We need a coloured ring to frame each eye of a plush cat, two per toy, 100,000 a year. It goes on last, from the front.

Heights are from the flat turret face round the eye. A collar, 18 mm across, rises to 1.8 mm. On it stands a clear lens with a flange 17.9 mm across, up to 3.6 mm, and above that a dome 16 mm across. The ring must keep the lens on.

It must also hold the fur's bound edge. That is a tape 0.5 mm thick, lying on the turret face round the collar and then turning forward as a sleeve of 21.6 mm bore, 4.4 mm high. Toward the nose the pile covers the ring's side; elsewhere it is in full view. Expect knocks from keys. The mould may open only along the eye's axis.

One small cap can do both jobs. An inward lip covers the lens's flange, and the foot presses on the tape. I mould it in pink ABS, parted at the foot, so the visible face has no line.

The outside is 21.4 mm, to slip into the sleeve. The bore is 16.3 mm round the dome, and the seat 18.2 mm, which leaves 0.1 mm round the collar for cement. The foot sinks 0.1 mm into the tape when the lip rests on the flange, so cloth and lens are both held. A small lead-in helps it over the collar. The front is rounded, so keys slide off.

The gate needs a place where its stub can't be seen. I cut a flat 0.6 mm deep on one side and turn it toward the nose. The wall there is still about 1 mm.

CAD program (CadQuery, mm):

```python
"""Eye rim. A cap over the lens's flange and the shell's collar; its foot pinches the binding.

z = 0 is the foot, 0.4 mm above the turret face, and z points forward, out of the eye.
The constants in _Y are places from the middle of the head, where forward is minus.
"""

import cadquery as cq

HEAD_H = 78
HEAD_D = 68
WALL = 2.1
DRAFT = 1
GATE_SINK = 0.6  # depth of the flats that keep a gate's vestige off the piece that covers it
RIM_D, RIM_BORE, RIM_Y = 21.4, 16.3, -30.8
RIM_PLAY, RIM_PINCH = 0.2, 0.1  # round the collar, and into the binding
RIM_GATE_X = RIM_D / 2 - GATE_SINK  # the gate's flat lies toward the nose, under the pile
BINDING_T = 0.5
LENS_WALL = 1.8
COLLAR_D = 18
COLLAR_Y = -27.8
LEAD_IN = 0.3
TURRET_Y = -26


def gate_flat(parting, x):
    """What a gate's flat takes off a piece: all beyond x, from the parting plane on, with draft."""
    return (
        cq.Workplane(parting)
        .center(x + WALL / 2, 0)
        .rect(WALL, HEAD_H / 2)
        .extrude(HEAD_D / 4, taper=-DRAFT)
    )


foot = TURRET_Y - BINDING_T + RIM_PINCH
top, lip, bore, seat = foot - RIM_Y, foot - COLLAR_Y + LENS_WALL, RIM_BORE / 2, (COLLAR_D + RIM_PLAY) / 2
rim = (
    cq.Workplane("XZ")
    .moveTo(bore, top - 0.5)
    .lineTo(bore, lip)
    .lineTo(seat - 0.04, lip)
    .lineTo(seat, LEAD_IN)
    .lineTo(seat + LEAD_IN / 2, 0)
    .lineTo(RIM_D / 2, 0)
    .lineTo(RIM_D / 2 - 0.05, top - 0.7)
    .threePointArc(((RIM_D / 2 + bore) / 2, top), (bore, top - 0.5))
    .close()
    .revolve(360, (0, 0, 0), (0, 1, 0))
    .cut(gate_flat("XY", RIM_GATE_X))
)

result = rim
```
